On each side of a welded robot tower a sloping member ties the front post to the rear of a level rail. Measure back from the front face of the front post, and up from the floor: the post's rear face is at 25 mm, and the rail's flat top is at 240 mm and ends at 265 mm. The member's upper face starts at that rear end and leans forward 30 degrees from upright. A rear post of 25 mm square tube stands on it, centred at 162.5 mm, and may be pressed down with 100 N. A shelf covers the upper face from 253 to 364 mm up the slope. The other frame members are 25 mm wide, and ten are needed a year.

The two faces it joins are square to each other, so the two saw cuts follow from the lean: 30 degrees at the foot and 60 degrees at the head. On the centre line the tube is 451 mm long.

I choose 25 x 25 x 1.2 mm steel tube, as wide as the members it meets. Of the 100 N on the rear post, 50 N acts across the brace, 176 mm from its foot. Treated as a simple beam, it bends with 50 x 176 x 275 / 451 = 5.4 N m, or 6.5 MPa. The flat upper face also gives the shelf its seat.

Both ends are closed by the walls they are welded to, so the tube needs a vent. A 3 mm hole in the upper face, 300 mm up the centre line, lets the gas out, and the shelf later covers it.

CAD program (CadQuery, mm):

```python
"""Brace, laid along x: the middle of its foot is at the origin, and its upper face is at -y."""

import math
import cadquery as cq

SIDES = (-1, 1)  # near and far wall, along y
TUBE = 25
WALL = 1.2
INSIDE_R = 0.8
HALF = TUBE / 2
REAR_Y = 265
BRACE_LEAN = 30
SIN, COS = (f(math.radians(BRACE_LEAN)) for f in (math.sin, math.cos))
BRACE_FOOT_Y = REAR_Y - HALF / COS
VENT = 3  # lets the welding gas out of closed tubes
BRACE = ((BRACE_FOOT_Y - TUBE) / SIN, BRACE_LEAN, BRACE_LEAN - 90, [(12 * TUBE, VENT, 0)])


def tube(length, start, end, holes, wall=WALL):
    """Square tube along x. A mitre moves the cut by tan(mitre) x y; the near wall is at -y."""

    def bar(size, radius):
        return (
            cq.Workplane("YZ", origin=(-TUBE, 0, 0))
            .rect(size, size)
            .extrude(length + 2 * TUBE)
            .edges("|X")
            .fillet(radius)
        )

    part = bar(TUBE, INSIDE_R + wall).cut(bar(TUBE - 2 * wall, INSIDE_R))

    # side view between the two mitres
    corners = [
        (x + y * math.tan(math.radians(mitre)), y)
        for x, mitre, y in (
            (0, start, -TUBE),
            (length, end, -TUBE),
            (length, end, TUBE),
            (0, start, TUBE),
        )
    ]
    part = part.intersect(cq.Workplane("XY").polyline(corners).close().extrude(TUBE, both=True))

    for x, *walls in holes:
        for s, d in zip(SIDES, walls):
            if d:
                part = part.cut(
                    cq.Workplane("XZ", origin=(x, s * HALF, 0)).circle(d / 2).extrude(s * HALF)
                )
    return part


result = tube(*BRACE)
```
